- Covers a mower's control box, keeps off rain from above, and carries a battery meter, a stop button and a start button.
- Datum: the box's rear face, at the height of its side walls' top edges. The box is 604 mm wide. Its front wall is 200 to 202 mm ahead and stands 40 mm higher.
- Hinge axis: 3.5 mm behind and 3 mm up; two hinges, 245 mm either side of the middle, each held to the lid by two M5 screws 44 mm apart and 14 mm above the axis. It opens 100 degrees.
- A guard bar of 25 mm diameter crosses 219 mm ahead and 79 mm up.
- Panel units need 52, 22 and 12 mm holes and up to 38 mm of depth. Cables inside reach 42 mm up at 88 mm ahead, and 31 mm up at 12 mm ahead.
- Latch keepers: on both ends, 126 mm ahead, 38 mm up, each on two M3 screws 12 mm apart, square to a latch that rises forward at 63 degrees. Stay pivots: 79 mm ahead, 32 mm up, on M5 studs.
- 800 a year, outdoors.

The load is a hand on a button, so 1.5 mm DC01 is enough once folds stiffen it. It is one laser-cut blank, powder-coated against rust once folded.

The section stands upright for 24 mm at the hinge, slopes up at 20 degrees, then runs forward at 5 degrees as the panel. Water drains to the rear, and the highest cables have about 14 mm above them, the lead 12 mm ahead under 3 mm. The front edge folds down 27 mm and rests on the front wall.

The guard bar limits the height. The lid's far corner swings on 215 mm round the hinge, and the bar's near side is 223 mm away, so it opens with over 7 mm to spare.

Folded ends carry the keepers and the stays' studs. Their lower edges stay 8 to 20 mm above the side walls, and the rear edge 6 mm above its wall. The lid therefore sheds most rain but doesn't seal. The slope and the upright have the lid's full width and roof the folded ends; if they were only as wide as the panel's flat, a slit of 1.5 mm would be open to rain along each side of the slope.

The hinges lie flat on lid and box, so the lid's rear edge stands straight above the box's wall, and without a barrier part of the water that drains there runs down inside. The box's designer is therefore asked for a rubber strip, 16 mm high, 3 mm thick and 596 mm long, glued without a break to the top 6 mm of the rear wall's inside. It stands 10 mm above the wall, 4 mm higher than the lid's edge, which drips outside it. The hinges' nuts in the lid begin over 2 mm above the strip.

The three units sit in a row at the left, the stop button between meter and start button.

The model, in FreeCAD:

```python
"""Lid. x is forward, y to the left from the middle, z up; the brief's datum is at x = BOX_REAR, z = BOX_TOP."""

import math

import FreeCAD as App
import Part
from FreeCAD import Vector

SIDES = (1, -1)
CLEAR = {3: 3.4, 4: 4.5, 5: 5.5, 6: 6.6, 8: 9, 10: 11, 12: 13.5}  # clearance holes, ISO 273 medium
COVER = 1.5
HALF = 302
BOX_REAR = -424
BOX_FRONT = -222
BOX_TOP = 430
BULKHEAD_Z = 470
LID_GAP = 6
LID = [(BOX_REAR + COVER / 2, BOX_TOP + LID_GAP), (BOX_REAR + COVER / 2, 460), (-355, 485), (BOX_FRONT - 1, 497), (BOX_FRONT - 1, BULKHEAD_Z)]
PANEL_ALONG, METER_Y, STOP_Y, START_Y = 56, 244, 183, 138
METER_HOLE = 52
STOP_HOLE = 22
START_HOLE = 12
HINGE_Y = 245
HINGE_SCREWS = (44, 28)
KNUCKLE = 3.5
HINGE_AXIS = (BOX_REAR - KNUCKLE, BOX_TOP + LID_GAP / 2)
LATCH = (-340, 385)
LATCH_ANGLE = 63
KEEPER_ALONG, KEEPER_SCREWS = 93, 12
STAY_PIVOT = (-345, 462)
STUD_D = 5
CLINCH = {5: (6.4, 8.7, 2), 6: (8.7, 11, 4)}  # self-clinching nuts: shank, body, height


def plane(origin, x_dir, z_dir):
    """The placement of a drawing plane from its origin, x direction and normal."""
    return App.Placement(origin, App.Rotation(x_dir, z_dir.cross(x_dir), z_dir, "ZXY"))


def outline(points, place):
    """A closed outline; a third number rounds that corner."""
    corners = [Vector(p[0], p[1], 0) for p in points]
    runs = []
    for k, corner in enumerate(corners):
        if len(points[k]) > 2:
            radius = points[k][2]
            back = (corners[k - 1] - corner).normalize()
            ahead = (corners[(k + 1) % len(corners)] - corner).normalize()
            half = back.getAngle(ahead) / 2
            reach = radius / math.tan(half)
            middle = (back + ahead).normalize() * (radius / math.sin(half) - radius)
            runs.append([corner + back * reach, corner + middle, corner + ahead * reach])
        else:
            runs.append([corner])
    edges = []
    for run, following in zip(runs, runs[1:] + runs[:1]):
        if len(run) == 3:
            edges.append(Part.Arc(*run).toShape())
        edges.append(Part.LineSegment(run[-1], following[0]).toShape())
    face = Part.Face(Part.Wire(edges))
    face.Placement = place
    return face


def folded(line, thickness, place):
    """The section of a bent sheet from the corners of its middle line; the inside radius is the thickness."""
    ways = [(Vector(b[0], b[1], 0) - Vector(a[0], a[1], 0)).normalize() for a, b in zip(line, line[1:])]
    faces = {1: [], -1: []}
    for k, corner in enumerate(line):
        before, after = ways[max(k - 1, 0)], ways[min(k, len(ways) - 1)]
        both = before + after
        out = Vector(-both.y, both.x, 0) * (thickness / 2 / (1 + before.dot(after)))
        for hand, face in faces.items():
            turn = before.cross(after).z * hand
            bend = [thickness + (thickness if turn < 0 else 0)] if abs(turn) > 1e-6 else []
            face.append((corner[0] + out.x * hand, corner[1] + out.y * hand, *bend))
    return outline(faces[1] + faces[-1][::-1], place)


def side(y):
    """The plane of a side view at y; an extrusion from it runs toward -y."""
    return plane(Vector(0, y, 0), Vector(1, 0, 0), Vector(0, -1, 0))


def flange(a, b, lift=0):
    """The plane of the flange from corner a to corner b of a side outline: x runs along it, y across the mower."""
    way = Vector(b[0] - a[0], 0, b[1] - a[1]).normalize()
    normal = way.cross(Vector(0, 1, 0))
    return plane(Vector(a[0], 0, a[1]) + normal * lift, way, normal)


PANEL = flange(LID[2], LID[3], COVER / 2)
along = PANEL.Rotation.multVec(Vector(1, 0, 0))
up = PANEL.Rotation.multVec(Vector(0, 0, 1))

top, flat, relief = math.dist(LID[2], LID[3]), HALF - 2 * COVER, 4
sheet = folded(LID, COVER, side(HALF)).extrude(Vector(0, -2 * HALF, 0))
end = plane(PANEL.multVec(Vector(relief, 0, 0)), Vector(0, 1, 0), along)
above = plane(PANEL.multVec(Vector(0, 0, 9)), along, up)

# the latch runs up toward its keeper
latch_way = Vector(math.cos(math.radians(LATCH_ANGLE)), 0, math.sin(math.radians(LATCH_ANGLE)))
latch_across = Vector(-latch_way.z, 0, latch_way.x)

strips, ends, holes = [], [], []
for s in SIDES:
    y = s * (HALF - COVER / 2)
    inward = Vector(0, -s, 0)
    # only the panel is narrowed for its folded end; the slope and the upright stay wide and keep rain out behind it
    beside = [(relief - 1, flat), (top + 9, flat), (top + 9, HALF + 9), (relief - 1, HALF + 9)]
    strips.append(outline([(a, s * b) for a, b in beside], above).extrude(up * -50))
    lip = folded([(s * (flat - 1), -COVER / 2), (y, -COVER / 2), (y, -8)], COVER, end)
    ends.append(lip.extrude(along * (top - 2 * relief)))
    skirt = [(relief, -5), (top - relief, -5), (top - relief, -47, 3), (-70, -41, 2), (-68.5, -23), (0, -5)]  # clears the upright by 1.3
    skirt_plane = plane(PANEL.multVec(Vector(0, y + COVER / 2, 0)), along, Vector(0, -1, 0))
    ends.append(outline(skirt, skirt_plane).extrude(Vector(0, -COVER, 0)))
    keeper = Vector(LATCH[0], s * HALF, LATCH[1]) + latch_way * KEEPER_ALONG
    for shift in (-KEEPER_SCREWS / 2, KEEPER_SCREWS / 2):
        holes.append(Part.makeCylinder(CLEAR[3] / 2, COVER, keeper + latch_across * shift, inward))
    holes.append(Part.makeCylinder(STUD_D / 2, COVER, Vector(STAY_PIVOT[0], s * HALF, STAY_PIVOT[1]), inward))
    for shift in (-HINGE_SCREWS[0] / 2, HINGE_SCREWS[0] / 2):
        place = Vector(BOX_REAR, s * HINGE_Y + shift, HINGE_AXIS[1] + HINGE_SCREWS[1] / 2)
        holes.append(Part.makeCylinder(CLINCH[5][0] / 2, COVER, place, Vector(1, 0, 0)))
for y, d in ((METER_Y, METER_HOLE), (STOP_Y, STOP_HOLE), (START_Y, START_HOLE)):
    holes.append(Part.makeCylinder(d / 2 + 0.2, COVER, PANEL.multVec(Vector(PANEL_ALONG, y, 0)), up * -1))

lid = sheet.cut(strips).fuse(ends).removeSplitter()
result = lid.cut(holes).removeSplitter()
Part.show(result)
```
